A gripper's finger carries a force sensor and pad above a sliding carriage. Datum: the middle of the carriage block's top face; X toward the object, Y across, Z up; millimetres.

- Block: 31 (X) × 20 (Y), with holes for M2.5 screws at X ±6, Y ±6.5; their threads begin at Z −6.4. A key, 24 × 9 at its foot and 2 high with 45° flanks, stands on it.
- Sensor: 40 across, 14 thick, rear face at X −36.8, axis at Y 10.5, Z 59.5. Three M3 threads on a 33 circle, the first 10° above the Y direction.
- The opposite finger's foot passes at Y 11.
- Behind X −15.5, stay above Z 7, where the housing ends.
- Load: 45 N on the pad, 21.8 in front of the sensor's rear face, pushing back along X.
- The pad's lean must be adjustable, so that it lies square under load.
- Indoor use; six a year, one shape for both sides.

The sensor sits far behind the foot, so the finger leans back at about 45 degrees from a 7 mm foot to a round plate 5 mm thick. I print it solid in PLA, lying on its side, so that the layers run along the neck and the load doesn't peel them apart.

At the neck's root the moment is 45 × 52.5 = 2360 N mm. Over 16.4 mm of width (20 less the screw's groove) and 6.7 mm of thickness that gives 19 MPa, before the 8 mm gusset helps.

Plastic still bends, so there is an adjuster. An M3 screw runs from the back of the plate to an insert under the gusset. Tightening it pulls the plate forward, and the squeeze then brings the pad back to square. A washer on a small boss spreads its force. The insert goes in from the sole, so the screw pulls it against solid plastic.

A recess in the sole takes the key with 0.1 mm of play.

The part in OpenSCAD (millimetres):

```openscad
// Finger.
//
// X runs from the plate's back, Y from the sensor's axis and Z from the foot's top; the brief's datum lies at (41.8, -10.5, -7).

$fn = 96;
eps = 0.01;

SIDES = [-1, 1];
CLEAR_2_5 = 2.9;  // clearance holes
CLEAR_3 = 3.4;
BORE_2_5 = 5.2;  // counterbore
LONG_INSERT_L = 6;
WASHER_D = 7;
RAIL_Y = 10.5;
CARRIAGE_L = 31;
CARRIAGE_W = 20;
FOOT_HOLES = [for (sx = SIDES, sy = SIDES) [sx * 6, sy * 6.5]];
FOOT_H = 7;
// the block's key, and its play in the sole's recess
KEY_L = 24;
KEY_W = 9;
KEY_H = 2;
KEY_PLAY = 0.1;
PLATE_T = 5;
PLATE_R = 20.5;
TIP_Z = 52.5;
NECK_RUN = 26.3;
NECK_RISE = 27.5;
NECK_T = 9.5;
FOOT_X = NECK_RUN + CARRIAGE_L / 2;
CHEEK_ANGLE = 50;
GUSSET_W = 8;
GUSSET_TOE = 46.5;
GUSSET_ANGLE = 30;
PRELOAD_Y = -11.3;
PRELOAD_Z = 34;
PRELOAD_ANGLE = 42;
PRELOAD_SEAT = 2.6;
PRELOAD_BOSS_D = 8.6;  // backs the washer's seat under the force sensor
PRELOAD_INSERT = 51.5;  // along the screw
PRELOAD_SLOT = [11, 42];  // ends square, where a round groove would run out in a feather edge
SENSOR_D = 40;
SENSOR_T = 14;
SENSOR_BOLT_R = 16.5;
MOUNT_ANGLE = 10;

toe = NECK_RUN + CARRIAGE_L;
heel_top = NECK_RUN + NECK_T;
outer = -RAIL_Y - CARRIAGE_W / 2;
inner = -RAIL_Y + CARRIAGE_W / 2;
cheek_y = PLATE_R * cos(CHEEK_ANGLE - 90);
cheek_z = PLATE_R * sin(CHEEK_ANGLE - 90);
waist = TIP_Z + cheek_z - (cheek_y - inner) * tan(CHEEK_ANGLE);
slope = tan(GUSSET_ANGLE);
apex = (heel_top - GUSSET_TOE * slope) / (1 - slope);

// A key with flanks of 45 degrees, which lead it in.
module foot_key(play = 0) {
    h = KEY_H + play;
    l = KEY_L + 2 * play;
    w = KEY_W + 2 * play;
    translate([0, 0, -eps])
        linear_extrude(h + eps, scale = [(l - 2 * h) / (l + 2 * eps), (w - 2 * h) / (w + 2 * eps)])
            square([l + 2 * eps, w + 2 * eps], center = true);
}

// z runs along the screw, -x up out of the gusset
module along_preload(s = 0) {
    translate([0, PRELOAD_Y, PRELOAD_Z])
        rotate([0, 90 + PRELOAD_ANGLE, 0])
            translate([0, 0, s])
                children();
}

// foot, neck and plate from the side
module side_profile() {
    polygon([
        [NECK_RUN, -FOOT_H], [toe, -FOOT_H], [toe, 0], [heel_top, 0],
        [PLATE_T, heel_top - PLATE_T], [PLATE_T, TIP_Z + PLATE_R + 1],
        [0, TIP_Z + PLATE_R + 1], [0, NECK_RISE], [NECK_RUN, 0]
    ]);
}

// from the end
module end_profile() {
    translate([0, TIP_Z])
        circle(PLATE_R);
    polygon([
        [outer, -FOOT_H - 1], [inner, -FOOT_H - 1], [inner, waist],
        [cheek_y, TIP_Z + cheek_z], [0, TIP_Z], [outer, TIP_Z]
    ]);
}

module gusset() {
    translate([0, -RAIL_Y, 0])
        rotate([90, 0, 0])
            linear_extrude(GUSSET_W, center = true)
                polygon([[heel_top - 1, -1], [GUSSET_TOE, 0], [apex, heel_top - apex]]);
}

module body() {
    intersection() {
        rotate([90, 0, 0])
            linear_extrude(2 * (PLATE_R + 1), center = true)
                side_profile();
        translate([-1, 0, 0])
            rotate([90, 0, 90])
                linear_extrude(toe + 2)
                    end_profile();
    }
    gusset();
    along_preload(PRELOAD_SEAT)
        cylinder(d = PRELOAD_BOSS_D, h = PRELOAD_SLOT[0] - PRELOAD_SEAT);
}

module foot_holes() {
    for (p = FOOT_HOLES)
        translate([FOOT_X + p[0], p[1] - RAIL_Y, 0]) {
            translate([0, 0, -FOOT_H - eps])
                cylinder(d = CLEAR_2_5, h = FOOT_H + 2 * eps);
            cylinder(d = BORE_2_5 - 0.2, h = FOOT_H);
        }
}

module sensor_bolt_holes() {
    translate([0, 0, TIP_Z])
        rotate([90, 0, 90])
            for (i = [0:2])
                rotate(MOUNT_ANGLE + i * 120)
                    translate([SENSOR_BOLT_R, 0, -eps])
                        cylinder(d = CLEAR_3, h = PLATE_T + 2 * eps);
}

// the preload screw runs free from its washer in the plate to its insert under the gusset
module preload_way() {
    slot_w = CLEAR_3 + 0.2;
    along_preload(PRELOAD_SEAT - 10)
        cylinder(d = WASHER_D + 0.2, h = 10);
    along_preload()
        cylinder(d = CLEAR_3 + 0.2, h = PRELOAD_INSERT + eps);
    along_preload(PRELOAD_SLOT[0])
        translate([-GUSSET_W, -slot_w / 2, 0])
            cube([GUSSET_W, slot_w, PRELOAD_SLOT[1] - PRELOAD_SLOT[0]]);
    along_preload(PRELOAD_INSERT - LONG_INSERT_L)
        cylinder(d = 3 + 1, h = LONG_INSERT_L + eps);
    along_preload(PRELOAD_INSERT)
        cylinder(d = 4.6, h = 15);  // the insert goes in from the sole
}

difference() {
    body();
    // the boss stays clear of the force sensor
    translate([PLATE_T, 0, TIP_Z])
        rotate([0, 90, 0])
            cylinder(d = SENSOR_D + 1, h = SENSOR_T);
    foot_holes();
    sensor_bolt_holes();
    translate([FOOT_X, -RAIL_Y, -FOOT_H])
        foot_key(KEY_PLAY);
    preload_way();
}
```
